A beginner's quadcopter will drift into walls. Each of its four rotors needs a guard on its outer side.

Datum: rotor axis, x outward from the craft's centre, z from the ground, mm.

- Blades: radius 67.5; the tips sweep z 93 to 96.7. Nearer the hub their underside stays above z 87. The hub, 5.4 across, starts at z 83.6.
- Seat: a deck at z 75.3, flat to about 14 outward and 11 to each side of the axis, with two 2.4 holes at radius 8.5, ±78° from x, and a pilot for a 1.4 x 10 screw at x 6.5.
- A bearing tube, 5.7 across, stands on the axis. A motor housing fills the inboard side.
- Flat walls can arrive from any direction within 45° of x. The rim must take a level push of 8 N without reaching the blades.
- Reach: no more than 109 from the axis.
- It should bend before it breaks, and be changed with one screwdriver.
- As light as possible; 400,000 a year.

Walls come only from the outer quarter, so the guard is a 90° arc on three spokes, at 0 and ±45°. I mould it in polypropylene, which bends in a crash where a stiffer plastic would crack.

The rim lies at radius 88.5, about 19 mm outside the blade tips. The spokes must pass under the blades, so they run level from the deck to radius 64 and then rise 15.5 mm to the rim. From there a thin fence goes on up to z 97, past the whole band the tips sweep.

Spokes and rim are channels, open below, with 0.72 mm walls; draft narrows them from 3.8 mm at the deck's height to 3.5 at the rim. A push at rim height bends the spokes upward, toward the blades. Each therefore carries an upright fin that makes it 7.7 mm deep at the root and 6.4 at the knee, for little mass. I expect this to bear the 8 N; it needs a test.

The root is an arc on the deck. Two 2.2 mm pegs place it, and one screw through a 4.5 mm high boss holds it.

The part in FreeCAD (millimetres):

```python
"""Guard."""

import math
import FreeCAD as App
import Part
from FreeCAD import Vector

DRAFT = 0.7
DECK_Z = 75.3
CLEAR = 1.6
BOSS = 3.2
GUARD_R, GUARD_ARC, BAR_WIDE, BAR_HIGH, GUARD_WALL = 88.5, 45, 3.8, 2, 0.72
GUARD_KNEE, GUARD_RISE, GUARD_ROOT, GUARD_CORNER = 64, 15.5, 8.5, 6
ROOT_HIGH, ROOT_WIDE, ROOT_ARC = 4.5, 3.4, 85
FIN_HIGH = (7.7, 6.4)  # a spoke's depth with the fin on its upper side, at the root and at the knee
FENCE_TOP, FENCE_ARC = 97, 40  # the rim's outer wall goes on up past the blades' tips
GUARD_SCREW_X = 6.5  # midway between the root's tips and the edge of the deck, so that the spokes give before the screw does
GUARD_PEGS, GUARD_PEG_D, GUARD_SOCKET_Z = (-78, 78), 2.2, 71.8
SPOKE_RIBS, RIM_RIBS = (25, 71), (-40, -24, -5, 5, 24, 40)

O, Z = Vector(0, 0, 0), Vector(0, 0, 1)


def polar(r, angle):
    return Vector(r * math.cos(math.radians(angle)), r * math.sin(math.radians(angle)), 0)


def place(shape, r, angle):
    """A copy turned to this angle about Z and moved out to the radius r."""
    return shape.rotated(O, Z, angle).translated(polar(r, angle))


def polygon(points):
    """A closed wire through the points."""
    return Part.makePolygon([*points, points[0]])


def bezier(*poles):
    curve = Part.BezierCurve()
    curve.setPoles(list(poles))
    return curve.toShape()


def pin(d, root, tip, draft=DRAFT):
    """An upright boss or core pin, d across at its tip and wider toward its root."""
    base, way, long = Vector(0, 0, root), Vector(0, 0, tip - root), abs(tip - root)
    if not draft:
        return Part.makeCylinder(d / 2, long, base, way)
    return Part.makeCone(d / 2 + long * math.tan(math.radians(draft)), d / 2, long, base, way)


def rib(long, wide, root, tip, draft=DRAFT):
    """An upright rib or block, long by wide at its tip and larger toward its root."""
    more = 2 * abs(tip - root) * math.tan(math.radians(draft))
    ends = []
    for x, y, z in (((long + more) / 2, (wide + more) / 2, root), (long / 2, wide / 2, tip)):
        ends.append(polygon([Vector(-x, -y, z), Vector(x, -y, z), Vector(x, y, z), Vector(-x, y, z)]))
    return Part.makeLoft(ends, True, True)


def guard_line(high, inner, outer):
    """The line at a height above the guard's underside, which is level to the knee and turns up to the rim."""
    lean = 0.45 * min(max(high, -2), BAR_HIGH)
    knee = Vector(GUARD_KNEE - lean, 0, DECK_Z + high)
    rim = Vector(GUARD_R - BAR_WIDE / 2 - lean, 0, DECK_Z + GUARD_RISE + high)
    return [
        Part.makeLine(Vector(inner, 0, knee.z), knee),
        bezier(knee, knee + Vector(8, 0, 0), rim - Vector(6.5, 0, 7), rim),
        Part.makeLine(rim, Vector(outer, 0, rim.z)),
    ]


def guard_band(low, high, inner=4, outer=GUARD_R + 6):
    """The ring between two heights above the guard's underside."""
    a, b = guard_line(low, inner, outer), guard_line(high, inner, outer)
    rim = DECK_Z + GUARD_RISE
    outer_end = Part.makeLine(Vector(outer, 0, rim + low), Vector(outer, 0, rim + high))
    inner_end = Part.makeLine(Vector(inner, 0, DECK_Z + high), Vector(inner, 0, DECK_Z + low))
    section = Part.Face(Part.Wire([*a, outer_end, *reversed(b), inner_end]))
    return section.rotated(O, Z, 180).revolve(O, Z, 360)


def guard_fin(end, high):
    """Stands on a spoke, follows its turn, and ends at this radius, so high above the rim."""
    tall, foot = 16, (GUARD_WALL + 0.14) / 2
    tip = foot - tall * math.tan(math.radians(0.55))
    blades = []
    for x, z in ((GUARD_ROOT, DECK_Z), (GUARD_KNEE + 2, DECK_Z), (GUARD_R + 2, DECK_Z + GUARD_RISE)):
        blades.append(polygon([Vector(x, -foot, z), Vector(x, foot, z), Vector(x, tip, z + tall), Vector(x, -tip, z + tall)]))
    fin = Part.makeLoft(blades, True, True)

    knee = Vector(GUARD_KNEE - 2, 0, DECK_Z + FIN_HIGH[1])
    rim = Vector(GUARD_R - 2.6, 0, DECK_Z + GUARD_RISE + BAR_HIGH + high)
    curve = bezier(knee, knee + Vector(8, 0, -0.2), rim - Vector(7, 0, 2.6 + high), rim)
    outline = Part.makePolygon([
        rim,
        Vector(end, 0, rim.z),
        Vector(end + 0.3, 0, DECK_Z),
        Vector(GUARD_ROOT, 0, DECK_Z),
        Vector(GUARD_ROOT, 0, DECK_Z + ROOT_HIGH),
        Vector(GUARD_ROOT + ROOT_WIDE, 0, DECK_Z + FIN_HIGH[0]),
        knee,
    ])
    side = Part.Face(Part.Wire([curve, *outline.Edges]))
    side.translate(Vector(0, -BAR_WIDE, 0))
    fin = fin.common(side.extrude(Vector(0, 2 * BAR_WIDE, 0)))
    return fin.cut(guard_band(-20, BAR_HIGH - 0.3))


def guard_fence():
    foot, face = DECK_Z + GUARD_RISE, GUARD_R + BAR_WIDE / 2 - 0.12
    wide, tall = GUARD_WALL + 0.17, FENCE_TOP - foot
    section = Part.Face(polygon([
        Vector(face - wide, 0, foot),
        Vector(face, 0, foot),
        Vector(face - tall * math.tan(math.radians(1)), 0, FENCE_TOP),
        Vector(face - wide + tall * math.tan(math.radians(DRAFT)), 0, FENCE_TOP),
    ]))
    fence = section.rotated(O, Z, -FENCE_ARC).revolve(O, Z, 2 * FENCE_ARC)
    for side in (1, -1):  # its ends slope down to the rim's corners
        corner = polar(face, side * FENCE_ARC) + Vector(0, 0, foot + BAR_HIGH - 0.2)
        way = polar(1, side * (FENCE_ARC + 90)) + Vector(0, 0, 0.7)
        fence = fence.cut(Part.makeCylinder(20, 20, corner, way))
    return fence


def guard_plan(wide, inner):
    """The outline of the rim and the three spokes, from the radius inner outward."""
    half, reach = wide / 2, GUARD_R - GUARD_CORNER
    turn = math.degrees(math.asin(GUARD_CORNER / reach))
    small, large = GUARD_CORNER - half, GUARD_CORNER + half

    def corner(angle, side, r):
        """The round from a spoke to the rim, centred on this side of the spoke."""
        centre = polar(reach, angle + side * turn)
        return [centre + polar(r, angle + side * a) for a in (-90, (turn - 90) / 2, turn)]

    def tip(angle):
        """The inner end of a spoke."""
        a = math.degrees(math.asin(half / inner))
        return [polar(inner, angle + a), polar(inner, angle), polar(inner, angle - a)]

    def rim(r, start, mid, end):
        return [polar(r, start), polar(r, mid), polar(r, end)]

    arcs = [
        rim(GUARD_R + half, turn - GUARD_ARC, 0, GUARD_ARC - turn),
        corner(GUARD_ARC, -1, large)[::-1],
        tip(GUARD_ARC),
        corner(GUARD_ARC, -1, small),
        rim(GUARD_R - half, GUARD_ARC - turn, GUARD_ARC / 2, turn),
        corner(0, 1, small)[::-1],
        tip(0),
        corner(0, -1, small),
        rim(GUARD_R - half, -turn, -GUARD_ARC / 2, turn - GUARD_ARC),
        corner(-GUARD_ARC, 1, small)[::-1],
        tip(-GUARD_ARC),
        corner(-GUARD_ARC, 1, large),
    ]
    edges = []
    for arc, following in zip(arcs, arcs[1:] + arcs[:1]):
        edges.append(Part.Arc(*arc).toShape())
        if arc[2].distanceToPoint(following[0]) > 1e-5:
            edges.append(Part.makeLine(arc[2], following[0]))
    return Part.Wire(edges)


def drafted(plan, z0, z1):
    """The loft between a plan at two heights, narrower at the top."""
    low = plan(2 * (z1 - z0) * math.tan(math.radians(DRAFT))).translated(Vector(0, 0, z0))
    high = plan(0).translated(Vector(0, 0, z1))
    return Part.makeLoft([low, high], True, True)


def guard_root():
    """The arc that sits on the pod's deck, with round ends."""
    foot = ROOT_WIDE / 2
    head = foot - ROOT_HIGH * math.tan(math.radians(1))
    section = Part.Face(polygon([
        Vector(GUARD_ROOT - foot, 0, DECK_Z),
        Vector(GUARD_ROOT + foot, 0, DECK_Z),
        Vector(GUARD_ROOT + head, 0, DECK_Z + ROOT_HIGH),
        Vector(GUARD_ROOT - head, 0, DECK_Z + ROOT_HIGH),
    ]))
    root = section.rotated(O, Z, -ROOT_ARC).revolve(O, Z, 2 * ROOT_ARC)
    end = Part.makeCone(foot, head, ROOT_HIGH, Vector(0, 0, DECK_Z), Z, 180)
    root = root.fuse(place(end, GUARD_ROOT, ROOT_ARC))
    root = root.fuse(place(end.rotated(O, Z, 180), GUARD_ROOT, -ROOT_ARC))
    return root.removeSplitter()


top = DECK_Z + GUARD_RISE + BAR_HIGH + 0.5

channel = drafted(lambda more: guard_plan(BAR_WIDE - 2 * GUARD_WALL - 0.4 + more, GUARD_ROOT + ROOT_WIDE - more), DECK_Z - 0.5, top)
channel = channel.common(guard_band(-2, BAR_HIGH - GUARD_WALL))
for r in SPOKE_RIBS:
    for a in (-GUARD_ARC, 0, GUARD_ARC):
        channel = channel.cut(place(rib(0.7, 2 * BAR_WIDE, top, DECK_Z - 1, 0.55), r, a))
for a in RIM_RIBS:
    channel = channel.cut(place(rib(2 * BAR_WIDE, 0.7, top, DECK_Z + GUARD_RISE - 2, 0.55), GUARD_R, a))

guard = drafted(lambda more: guard_plan(BAR_WIDE - 0.4 + more, GUARD_ROOT - more), DECK_Z - 0.5, top)
guard = guard.common(guard_band(0, BAR_HIGH))
side_fin = guard_fin(GUARD_R - 2.4, 0.3)
for a in (-GUARD_ARC, GUARD_ARC):
    guard = guard.fuse(side_fin.rotated(O, Z, a))
guard = guard.fuse(guard_fin(GUARD_R + 1.2, 2.4))
guard = guard.fuse(guard_fence())
guard = guard.fuse(guard_root())  # root on the pod's deck
guard = guard.fuse(place(pin(BOSS + 0.3, DECK_Z, DECK_Z + ROOT_HIGH, 1), GUARD_SCREW_X, 0))
guard = guard.cut(channel)
for a in GUARD_PEGS:
    guard = guard.fuse(place(pin(GUARD_PEG_D, DECK_Z, GUARD_SOCKET_Z + 0.6, 0), GUARD_ROOT, a))
    guard = guard.fuse(place(pin(GUARD_PEG_D - 0.4, GUARD_SOCKET_Z + 0.6, GUARD_SOCKET_Z + 0.2, 26), GUARD_ROOT, a))
guard = guard.cut(place(pin(CLEAR, DECK_Z + ROOT_HIGH, DECK_Z), GUARD_SCREW_X, 0))

result = guard.removeSplitter()
Part.show(result)
```
